A cabinet's front frame is 2 mm sheet, and between an upper and a lower door opening only a strip 49 mm high is left, 506 mm long. Both doors press their gaskets on it. This part stiffens the strip from behind.

- Gasket load: 0.36 N/mm along the strip, pushing inwards. The gaskets are squeezed by about 2 mm, and the strip may bow by 0.8 mm at most.
- Posts stand behind the frame, 524 mm apart, centred on the strip.
- A shelf edge lies 17.3 mm behind the frame's rear face, at the same height. The shelf rests on 2 mm clips in notches 10 mm wide, so it can slide about 4 mm forward or back.
- Nothing may show in either opening.
- It sits in dry nitrogen beside wafer boxes and is wiped with isopropanol.

Left alone, the 49 × 2 mm strip has a second moment of area of only 33 mm⁴. Even with its ends held fast, it would bow until most of the gaskets' squeeze was gone.

Depth cures that, but the shelf leaves only 17.3 mm. I fold a channel from 1.5 mm 304 with its web flat on the frame and its flanges pointing inwards, 15 mm deep overall. That leaves 2.3 mm to the shelf when it is centred on its clips, but in 10 mm notches it could slide about 4 mm forward and rub on the rail. So I ask the shelf's designer to narrow the notches from 10 to 4 mm: the shelf then slides only about 1 mm, and clears the rail even when that bows by 0.6 mm, with 2.3 − 1 − 0.6 = 0.7 mm left. The web is 40 mm high, so it hides behind the strip with 4.5 mm to spare above and below.

Welded to the strip, the pair reaches about 3,100 mm⁴ and bows 0.6 mm at most, taken as simply supported at the posts. The rail is 523 mm long: it fits between the posts with 0.5 mm at each end and overlaps solid frame beyond the opening. The open side faces the chamber, so a cloth reaches inside once the shelf is lifted out.

CAD program (FreeCAD, mm):

```python
"""Cross rail, drawn lying down.

Y runs along the strip and X is the cabinet's height, both from the rail's middle.
The web meets the frame's rear face at z = 0, and the chamber is toward -Z.
"""

import FreeCAD as App
import Part
from FreeCAD import Vector

T_RACK = 1.5
BEND_R = 1.5
DOOR_X = 315
POST_W = 106
BAY_W = 2 * DOOR_X - POST_W
points = [(-20, -15), (-20, 0), (20, 0), (20, -15)]
length = BAY_W - 1
t = T_RACK
radius = BEND_R


def rounded_bar(points, radius):
    """Bar along Y with its two upper long edges rounded."""
    corners = [Vector(x, -length / 2, z) for x, z in points]
    face = Part.Face(Part.makePolygon(corners + corners[:1]))
    bar = face.extrude(Vector(0, length, 0))
    top = points[1][1]
    edges = [e for e in bar.Edges
             if abs(e.CenterOfMass.z - top) < 0.01 and abs(e.CenterOfMass.y) < 0.01]
    return bar.makeFillet(radius, edges)


inside = [(-20 + t, -15), (-20 + t, -t), (20 - t, -t), (20 - t, -15)]

result = rounded_bar(points, radius + t).cut(rounded_bar(inside, radius))
Part.show(result)
```
